Along the right flank of our driverless reel carrier runs a rubber contact edge that stops the vehicle when it touches someone. Design its holder.

Lengths are from the leg's tip backward, heights from the leg's underside, which is 50 above the floor. The edge is 2,680 long, with a 20 mm cap at each end, and its centre is 3 up. Its body is 50 wide. On its back a neck, 37.4 wide and 2.8 long, carries a foot 44.4 wide and 2.9 thick. It must slide out from the tip for replacement, without glue.

The leg has M5 threads 16 up, from 65 on, every 390, seven in all; its lower corner is rounded by 12. The leg ends 2,445 back; the cabinet's skirt carries its face on to 2,610 and then curves away. Each cap takes an M4 screw 10 from the holder's end, 4 below the underside. The edge's lead enters the leg 30 from the tip, 16 up, in a bush with a 10 mm head, 5 thick. In a stop the flank moves 21 mm at most, within the rubber's give. 25 a year.

A foot that has to slide 2.7 m calls for a C-shaped rail with a constant section. Such profiles are sold for contact edges in 6063-T6, so I saw one to 2,720 mm, edge and caps together, and pay for no die. Its last 110 mm stand free behind the skirt's flat side. With a section modulus of 287 mm³ and a yield strength of 170 MPa, the rail bears a push of about 440 N on its very end before it bends for good.

The rail is 50 mm high and 11 deep. Its mouth is 38 mm and its lips are 2.5 mm thick, which leaves the foot 0.3 mm of play on each side and behind the lips.

The floor is 5 mm thick for two reasons. The M5 countersunk heads, 3.1 mm deep, sink fully into it, so the foot slides over them. It also gives the caps' M4 screws 1.25 diameters of thread.

The fixing screws sit 13 mm above the rail's middle, because the leg's flat wall only starts above its rounded corner. All holes are drilled through the mouth. The one for the lead is 10 mm and takes the bush's head, which then lies below the foot.

The model, in CadQuery:

```python
"""Right edge rail.

x runs toward the leg's tip, which is at x = 2125. z is the height above the floor, so the leg's underside is at z = 50.
The leg's outer face is y = 0, and the rail's mouth faces -y.
"""

import cadquery as cq

RAIL_X0, RAIL_X1, RAIL_Z, RAIL_H, RAIL_DEEP = -595, 2125, 53, 50, 11  # the contact edge's own C-rail
RAIL_T = 5
RAIL_WALL = 2.5
RAIL_MOUTH = 38
RAIL_SCREW_Z, RAIL_SCREWS = 66, [-280 + 390 * k for k in range(7)]
EDGE_CAP_L = 20
EDGE_CAP_X = (RAIL_X0 + EDGE_CAP_L / 2, RAIL_X1 - EDGE_CAP_L / 2)
EDGE_CAP_SCREW_Z = 46
EDGE_LEAD_X = RAIL_X1 - EDGE_CAP_L - 10
EDGE_LEAD_Z = 66
LEAD_BUSH_HEAD = 10


CLEAR = {3: 3.4, 4: 4.5, 5: 5.5, 6: 6.6, 8: 9, 10: 11, 12: 13.5, 16: 17.5}


def rail_section(side):
    """y and z of the C's corners; its back lies on y = 0."""
    half, slot = RAIL_H / 2, RAIL_DEEP - RAIL_WALL
    upper = [(0, half), (RAIL_DEEP, half), (RAIL_DEEP, RAIL_MOUTH / 2), (slot, RAIL_MOUTH / 2), (slot, half - RAIL_WALL), (RAIL_T, half - RAIL_WALL)]
    return [(side * y, RAIL_Z + z) for y, z in upper + [(y, -z) for y, z in upper[::-1]]]


side = -1

floor = side * RAIL_T
rail = (
    cq.Workplane("YZ", origin=(RAIL_X0, 0, 0))
    .polyline(rail_section(side))
    .close()
    .extrude(RAIL_X1 - RAIL_X0)
    .copyWorkplane(cq.Workplane("XZ", origin=(0, floor, 0)))
    .pushPoints([(x, RAIL_SCREW_Z) for x in RAIL_SCREWS])
    .cskHole(CLEAR[5], 2 * 1.12 * 5, 90)
    .pushPoints([(x, EDGE_CAP_SCREW_Z) for x in EDGE_CAP_X])
    .hole(4, RAIL_T)
    .pushPoints([(EDGE_LEAD_X, EDGE_LEAD_Z)])
    .hole(LEAD_BUSH_HEAD, RAIL_T)
)

result = rail
```
